Between a mower's deck and its cutter runs a belt from crankshaft to alternator. It needs a cover that keeps grass off belt, pulleys and the engine's oil seal.

Measured down from the deck's underside, and along the machine from the crankshaft's axis, forward positive:
- engine pulley 119 across at 0; alternator pulley 87 across at 219, movable 20 each way;
- lowest point inside: a bolt head under the alternator pulley, 38.4 down;
- highest point of the cutter below: 47.8 down;
- a 44 mm hub turns on the crankshaft's axis and passes through the cover; its 96 mm flange, 52 down, carries the cutter;
- M6 threads in the deck at ±84 sideways, 98 forward and 40 rearward;
- clamp nuts 18 across at ±82 sideways, 191 and 247 forward.

The cover comes off for belt changes. Thrown grit, wet grass. Yearly need: 200.

Only 9.4 mm separates the bolt head above from the cutter below, and the floor must run between them. In 2 mm sheet, with its underside 44 mm below the deck, it keeps 3.6 mm above and 3.8 mm below. A thicker floor would eat straight into those gaps.

The rest is a folded tray of DC01, laser cut and powder coated. It is 136 mm wide, so the engine pulley has nearly 7 mm each side and the clamp nuts 5 mm outside. At 367 mm long it leaves about 11 mm beyond each pulley, with the alternator fully forward.

All four walls rise to 1 mm below the deck. If they stopped 5 mm short along the sides and 3 mm at the ends, the tabs would need no relief slots, but grass and grit would get in over the walls. So a 2 mm wide slot lies on each side of every tab, ending 5 mm below the deck. Walls no longer than their bends would leave the corners open by 4 mm from floor to top, and let grass in too. Above the bends, the end walls therefore run on by 5 mm at each end and the side walls by 2 mm, so that they meet with a gap of 1 mm. The notches left in the floor's corners let water out.

A 50 mm hole leaves 3 mm round the hub, small enough to keep most grass from winding in. The hub's flange can't pass through it, so cutter and hub come off before the cover. Four tabs, 26 mm wide, fold outward under the deck with 7.5 mm holes for the M6 bolts. The extra width takes up folding errors.

CAD program (FreeCAD, mm):

```python
"""Belt guard, drawn in its place on the machine: z = 0 is the ground, and the deck's underside is z = 158.
Forward is -y, and the crankshaft's axis stands at x = 0, y = 110."""

import math
import FreeCAD as App
import Part
from FreeCAD import Vector

CLEAR = {3: 3.4, 4: 4.5, 5: 5.5, 6: 6.6, 8: 9, 10: 11}  # clearance holes
PLATE = 4
SHEET = 2
DECK_TOP = 162
DECK_UNDER = DECK_TOP - PLATE
CRANK_Y = 110
ADAPTER_HUB = 44
BELT_GUARD_HALF, BELT_GUARD_Z, BELT_GUARD_ENDS, BELT_GUARD_TABS, BELT_GUARD_BOLT_X = 68, 114, (-185, 182), (12, 150), 84


def folded(points, thickness, radius=None):
    """The section of a folded sheet whose middle runs through the points.
    The bends are square and all turn the same way."""
    radius = radius or 1.5 * thickness
    steps = [(b - a).normalize() for a, b in zip(points, points[1:])]
    sides, starts, stops = [], [], []
    for offset in (thickness / 2, -thickness / 2):  # the inside of the bends, then the outside
        at = points[0] + steps[1] * offset
        starts.append(at)
        side = []
        for p, u, v in zip(points[1:-1], steps, steps[1:]):
            centre = p + (v - u) * radius
            r = radius - offset
            start = centre - v * r
            middle = centre + (u - v) * (r / math.sqrt(2))
            end = centre + u * r
            side += [Part.LineSegment(at, start), Part.Arc(start, middle, end)]
            at = end
        stop = points[-1] - steps[-2] * offset
        stops.append(stop)
        side.append(Part.LineSegment(at, stop))
        sides.append(side)
    inside, outside = sides
    outline = inside + [Part.LineSegment(*stops)] + outside[::-1] + [Part.LineSegment(*starts)]
    return Part.Face(Part.Wire([c.toShape() for c in outline]))


def rod(at, d, z0, z1):
    """A cylinder along z."""
    return Part.makeCylinder(d / 2, abs(z1 - z0), Vector(*at, min(z0, z1)))


BELT_GUARD_BOLTS = [(s * BELT_GUARD_BOLT_X, y) for s in (-1, 1) for y in BELT_GUARD_TABS]

t, (front, rear) = SHEET, BELT_GUARD_ENDS
floor, side, top = BELT_GUARD_Z + t / 2, BELT_GUARD_HALF - t / 2, DECK_UNDER - t / 2

half = BELT_GUARD_HALF - 2.5 * t
ends = [(front + t / 2, top), (front + t / 2, floor), (rear - t / 2, floor), (rear - t / 2, top)]
guard = folded([Vector(-half, y, z) for y, z in ends], t).extrude(Vector(2 * half, 0, 0))

walls = [(-side, top), (-side, floor), (side, floor), (side, top)]
walls = folded([Vector(x, front + 2.5 * t, z) for x, z in walls], t)
pieces = [walls.extrude(Vector(0, rear - front - 5 * t, 0))]

low = BELT_GUARD_Z + 2.5 * t  # just above the bends; from here up, the walls run on and nearly meet at the corners
for y in (front, rear - t):
    pieces.append(Part.makeBox(2 * BELT_GUARD_HALF, t, top - low, Vector(-BELT_GUARD_HALF, y, low)))
for x in (-side, side):
    pieces.append(Part.makeBox(t, rear - front - 3 * t, top - low, Vector(x - t / 2, front + 1.5 * t, low)))
guard = guard.multiFuse(pieces).removeSplitter()

for x, y in BELT_GUARD_BOLTS:
    s = math.copysign(1, x)
    # room for the tab, with a relief slot on each side of it
    guard = guard.cut(Part.makeBox(2 * t, 26 + 2 * t, 3 * t, Vector(s * side - t, y - 13 - t, top - 2 * t)))
    tab = [(s * side, top - 4 * t), (s * side, top), (x + s * 11, top)]
    tab = folded([Vector(px, y - 13, pz) for px, pz in tab], t).extrude(Vector(0, 26, 0))
    guard = guard.fuse(tab).removeSplitter()
    guard = guard.cut(rod((x, y), CLEAR[6] + 0.9, DECK_UNDER - t, DECK_UNDER))
guard = guard.cut(rod((0, CRANK_Y), ADAPTER_HUB + 6, BELT_GUARD_Z, BELT_GUARD_Z + t))

result = guard.removeSplitter()
Part.show(result)
```
